We need the short leg that carries a harvester's main frame on its track ties.

Heights are from the ground. Above is a fore-and-aft tube, 60 wide, 80 high, 4 mm wall, underside at 430 mm. Below is a crosswise tube, 80 × 80 × 4, top at 315 mm. Their centrelines cross, and the leg stands on the crossing. All three are joined for good.

The loaded machine weighs 20.6 kN. On a bump two of the four legs may carry it, 10.3 kN each. The tracks stand 275 mm outboard of the legs; reckon that the leg takes the whole moment of that load. When the machine turns on its tracks, ground friction of 0.6 puts 3.1 kN sideways, at ground level, on each leg.

It works in mud and wet soil. Four per machine, 120 a year.

The leg fills a 115 mm gap between two tubes, so a plain length of tube, sawn square at both ends and welded all round, is enough. I take 60 × 80 × 4 in S355. The rail above has the same section, but in S235, so the leg needs a bar of its own in stock, marked so that the two aren't mixed up.

The 60 mm side lies across the machine, so the leg's side walls stand in line with the rail's. The 80 mm side runs fore and aft and covers the full width of the tie below. Where the leg's walls stand over the rounded corners of the rail and the tie, the square cut leaves a groove, 1 mm wide inside and 8 mm outside; the weld must fill it to the full 4 mm of the wall.

The outboard load bends the leg with 10.3 kN × 275 mm = 2.8 kN m, about 150 MPa. The side load acts at the ground, 430 mm below the leg's top, and adds 3.1 kN × 430 mm = 1.3 kN m, about 70 MPa. The direct load adds 10 MPa. Together that is some 230 MPa, just below S235's yield of 235 MPa. But friction grows with the weight: if the machine turns on a bump, each of the two loaded legs gets 0.6 × 10.3 kN = 6.2 kN sideways. That is 2.7 kN m and about 140 MPa instead of 70, and the sum is some 300 MPa, 28% over that yield. In S235 the leg would be too weak; S355 keeps the stress at 85% of yield. Common steel MIG wire is stronger than S355, so it serves for the welds. Paint after welding keeps off the wet.

The model, in build123d, which doesn't show the weld that fills the grooves:

```python
"""Frame leg, of S355 tube. It stands on z = 0, the tie's top, 315 mm above the ground; x runs across the machine."""

from functools import cache
from build123d import *

HEAVY_TUBE = (80, 80, 4)
RAIL_TUBE = (60, 80, 4)
CROSS_TUBE = (60, 60, 4)
FRAME_TOP = 570
FRAME_LOW = FRAME_TOP - CROSS_TUBE[1]
RAIL_LOW = FRAME_LOW - RAIL_TUBE[1]
TIE_Z = 275


def box_tube(w, h, wall):
    with BuildSketch() as section:
        RectangleRounded(w, h, 2 * wall)
        RectangleRounded(w - 2 * wall, h - 2 * wall, wall, mode=Mode.SUBTRACT)
    return section.sketch


@cache
def make_frame_leg():
    with BuildPart() as leg:
        extrude(box_tube(*RAIL_TUBE), RAIL_LOW - TIE_Z - HEAVY_TUBE[1] / 2)
    return leg.part


result = make_frame_leg()
```
